A pipetting probe dips into blood samples, draws liquid and gives it out again. This part is the long, thin passage between the probe's holder and its separate tip.

- The datum is the holder's lower face. The holder has a plain 1.6 mm bore, which ends 8.5 mm above it at the face where the liquid line seals.
- The tip piece joins on 81 mm below the datum. It is 1.5 mm across at the joint and 3 mm long.
- The probe enters sample tubes of 13 mm and cuvettes with an opening of 6.6 x 3.6 mm.
- It must conduct, as it also senses the liquid's surface.
- Flushing: 65 mL/min of water, losing at most 0.2 bar here.
- A brush against a rim may push the tip sideways with 0.5 N.
- Plasma, reagents and cleaning solution, all day.
- 600 a year.

Conducting, resistant to plasma and available as fine tube: that points to drawn 316 stainless capillary, cut to length and passivated. From the sealing face to the tip joint is 8.5 + 81 = 89.5 mm.

An outside diameter of 1.5 mm matches the tip piece, leaves 0.05 mm all round in the holder for adhesive, and has 1 mm to spare each side in the cuvette's narrow direction.

The bore is 0.9 mm. Flushing then costs 128 x 0.001 x 0.0895 x 1.08e-6 / (π x 0.0009⁴) = 6,000 Pa, or 0.06 bar. A bore of 0.5 mm all the way would cost more than 0.6 bar, so the narrowing is left to the short tip.

The wall is 0.3 mm. A push of 0.5 N, 84 mm from the holder, gives 0.5 x 84 x 0.75 / 0.216 = 146 MPa, below the steel's yield of about 205 MPa. The needle springs back.

CAD program (build123d, mm):

```python
"""Probe needle, upright on the z axis. The datum, the holder's lower face, lies at z = 368."""

from functools import cache
from build123d import *

LIFT_Z = (383, 612.5)
NEEDLE_D = 1.5
NEEDLE_BORE = 0.9
TIP_Z = 284
NOZZLE_LONG = 3
PORT_DEEP = 6.5
NEEDLE_Z = (TIP_Z + NOZZLE_LONG, LIFT_Z[0] - PORT_DEEP)
BOTTOM = (Align.CENTER, Align.CENTER, Align.MIN)
CUT = Mode.SUBTRACT


def pin(places, d, length, mode=Mode.ADD):
    """Cylinders that stand on the places."""
    with Locations(*places):
        Cylinder(d / 2, length, align=BOTTOM, mode=mode)


@cache
def make_probe_needle():
    with BuildPart() as needle:
        pin([Pos(0, 0, NEEDLE_Z[0])], NEEDLE_D, NEEDLE_Z[1] - NEEDLE_Z[0])
        pin([Pos(0, 0, NEEDLE_Z[0])], NEEDLE_BORE, NEEDLE_Z[1] - NEEDLE_Z[0], CUT)
    return needle.part


result = make_probe_needle()
```
